Job: tie two castor arms together so that they rise and fall as one, and resist when the truck leans. The arms stand 516 mm apart, centre to centre, and swing about a common level axis.

The bar hangs under them on M10 screws, four at each arm, with a 15 mm packer between bar and arm that keeps it clear of the arms' brackets: two rows 28 apart, and 50 apart along the bar, centred on the arm. When the truck leans fully, one arm twists against the other with 470 N m. The bar should then twist by no more than 0.3°.

It is screwed up with both arms resting on their stops, whose welded brackets vary a little.

Room: 20 mm beyond the front screw row, 25 beyond the rear one, where the drive unit turns, and 305 each way from the middle. Up to 65 mm of depth is free below. Dry hall, some dirt. 200 a year.

Stiffness in twist decides this piece, not strength. The room allows little more than 70 mm of width, so the section has to be deep. A length of S355 flat bar, 60 × 45 mm, needs only sawing to 600 mm and drilling in a jig.

Between the inner screws 466 mm of it is free to twist. With a torsion constant of about 980,000 mm⁴, 470 N m turns it by 470,000 × 466 / (80,000 × 980,000) = 0.0028 rad, or 0.16°. The shear stress is below 20 MPa, so ordinary structural steel is enough.

The eight holes are 12 mm for M10 screws. That gives 1 mm of shift each way, so the bar can find its place under both arms before it is tightened. It does not take up a difference in the arms' angle, which the stops can also leave. A gap of 0.1 mm across the bar's 60 mm is 0.0017 rad, and pulling it shut would lock about 280 N m into the bar. So, with both arms on their stops, the bar is tightened at one arm first, and the gap at the other is filled with shims before its screws are tightened. The front and rear edges lie 15 and 17 mm from the screw rows, inside the room on both sides.

The part in FreeCAD (millimetres):

```python
"""Anti-roll bar.

x is the truck's own and runs to the rear: the screw rows lie at -153 (front) and -125. y = 0 is midway between the arms, and z = 0 is the bar's underside.
"""

import FreeCAD as App
import Part
from FreeCAD import Vector

CASTOR_AT = (95, 258)
ROLL_BAR_X = (-168, -108)
ROLL_BAR_HALF = 300
ROLL_BAR_T = 45
ROLL_BAR_HOLE = 12
SIDES = (-1, 1)


def grid(us, vs):
    return [(u, v) for u in us for v in vs]


ROLL_BAR_SCREWS = grid((-153, -125), (-25, 25))  # in each swing arm


def shifted(places, du, dv):
    return [(u + du, v + dv) for u, v in places]


bar = Part.makeBox(ROLL_BAR_X[1] - ROLL_BAR_X[0], 2 * ROLL_BAR_HALF, ROLL_BAR_T, Vector(ROLL_BAR_X[0], -ROLL_BAR_HALF, 0))
places = [place for side in SIDES for place in shifted(ROLL_BAR_SCREWS, 0, side * CASTOR_AT[1])]
holes = [Part.makeCylinder(ROLL_BAR_HOLE / 2, ROLL_BAR_T, Vector(x, y, 0)) for x, y in places]

result = bar.cut(holes)
Part.show(result)
```
